A raised key of a small music keyboard rocks on a steel deck, works a contact and returns. 390,000 are needed a year. Heights are in mm from the deck's top face, distances forward from the rocking line.

- Dips 5 degrees; must carry 20 N at the front.
- Stands in a slot 11.7 wide, from 43 forward to 1.2 behind, between white keys whose tops are at +11.5; its top stands 5 to 6 above theirs.
- The deck is 1 thick, with two windows: 2.0 wide from 31.8 to 40.2, and 6.7 wide from -1.1 to 4.8.
- Lands on felt with its top at +1, from 40.3 to 44.3. At rest it is stopped by felt under the deck, lower face at -2, from 27.8 to 31.8.
- A spring finger pushes up at 33.8, height -5 at rest. A rubber dome 4 across waits at 30.8, height -6.2; its contact closes after 1.0 of press.
- It drops in 3.5 forward and slides back. A wall fitted later stands 1 forward of the rocking line.

I mould it in ABS, hollow from below, with 1.5 mm walls and a 2 mm roof. The body is 10.3 mm wide at its lower edge, which leaves 0.7 mm to the white key on each side, and slopes in above them.

The lower edge sits where it meets the landing felt at 5 degrees, so the front falls 3.6 mm. The front leg is 1.6 mm thick and also guides the key sideways in the 2.0 mm window. Its foot rests on the spring finger, and a hook behind it catches the felt under the deck. At the dome the foot moves 30.8 x sin 5° = 2.7 mm. After 1.2 mm of clearance that leaves 1.5 mm of press, enough to close the contact.

The heel is rounded to 0.65 mm and 10 mm wide, so it bears on the deck at both sides of the rear window. From its middle a 6.5 mm wide leg goes down through the window and ends in a toe under the deck, with 0.15 mm of play. The hook is an undercut and needs a small slide in the mould; the toe sticks out behind the body and needs none.

The part in CadQuery (millimetres):

```python
"""Black key. x = 0 is its middle; y runs to the rear, with the rocking line at y = 83.75; z runs up, with the deck's top face at z = 19."""

from math import cos, radians, sin, tan
import cadquery as cq

RIB_DRAFT = 0.5
KEY_GAP = 0.7
BLACK_FRONT = 42
KEY_REAR = 84.5
WHITE_TOP = 30.5
BLACK_TOP = 36
BLACK_SLOT = 11
KEY_WALL = 1.5
KEY_ROOF = 2
KEY_DIP = 5
LEG_Y, HOOK_Y, LEG_T, FOOT_Z = (47.5, 55), 51.5, 1.6, 14
TOE_Z, TOE_END, TOE_PLAY, HEEL_W, HEEL_R, REAR_LEG = 16, 87, 0.15, 10, 0.65, 6.5
SHEET = 1
DECK = 19
PIVOT_Y, PIVOT_Z = KEY_REAR - KEY_WALL / 2, DECK + HEEL_R
FELT_T = 1


def skirt(y):
    """Height at rest of a key's lower edge that lands on the felt at y."""
    return PIVOT_Z + ((PIVOT_Y - y) * sin(radians(KEY_DIP)) - HEEL_R + FELT_T) / cos(radians(KEY_DIP))


def key_legs(low, roof):
    """Under every key, about x = 0: the leg that meets spring and dome, with its hook; the heel that it rocks on; the rear leg with its toe."""
    under = DECK - SHEET
    flare = 2 * (roof - FOOT_Z) * tan(radians(RIB_DRAFT))
    hook = (
        cq.Workplane("XY", origin=(0, HOOK_Y, under - FELT_T))
        .box(2 * LEG_T, 8, skirt(HOOK_Y) - under + FELT_T, centered=(True, False, False))
        .edges("|X").fillet(0.5)
    )
    leg = (
        cq.Workplane("YX", origin=(0, sum(LEG_Y) / 2, roof))
        .rect(LEG_Y[1] - LEG_Y[0] + flare, LEG_T + flare)
        .extrude(roof - FOOT_Z, taper=RIB_DRAFT)
        .faces("<Z").edges("<Y").fillet(0.6)
        .cut(hook)
    )
    heel = (
        cq.Workplane("YX", origin=(0, PIVOT_Y, low))
        .rect(KEY_WALL, HEEL_W)
        .extrude(low - DECK, taper=RIB_DRAFT)
        .faces("<Z").edges("<Y or >Y").fillet(HEEL_R)
    )
    rear = (
        cq.Workplane("YZ")
        .polyline([
            (KEY_REAR - KEY_WALL, low), (KEY_REAR - KEY_WALL + 0.1, TOE_Z), (TOE_END, TOE_Z), (TOE_END, under - TOE_PLAY - 0.25),
            (KEY_REAR + 0.1, under - TOE_PLAY), (KEY_REAR, low),
        ])
        .close()
        .extrude(REAR_LEG / 2, both=True)
    )
    return leg, heel, rear


def black_form(inset, top):
    """Nearly upright between the white keys, sloped above them."""
    half, lean = (BLACK_SLOT - KEY_GAP) / 2 - inset, (top - WHITE_TOP) / (BLACK_TOP - WHITE_TOP)
    levels = [(skirt(BLACK_FRONT), 0, 0, 0), (WHITE_TOP, 0.15, 0.15, 0.15), (top, 1.4 * lean, 3.5 * lean, 0.5)]  # z; set back at the sides, front and rear
    side_view = [(KEY_REAR - inset - rear, z) for z, _, _, rear in levels]
    side_view += [(BLACK_FRONT + inset + front, z) for z, _, front, _ in levels[::-1]]
    front_view = [(half - side, z) for z, side, _, _ in levels]
    front_view += [(side - half, z) for z, side, _, _ in levels[::-1]]
    across = cq.Workplane("XZ").polyline(front_view).close().extrude(-KEY_REAR)
    return cq.Workplane("YZ").polyline(side_view).close().extrude(BLACK_SLOT, both=True).intersect(across)


roof = BLACK_TOP - KEY_ROOF
key = (
    black_form(0, BLACK_TOP)
    .faces(">Z").edges().fillet(0.6)
    .cut(black_form(KEY_WALL, roof))
)
for part in key_legs(skirt(BLACK_FRONT), roof):
    key = key.union(part)

result = key
```
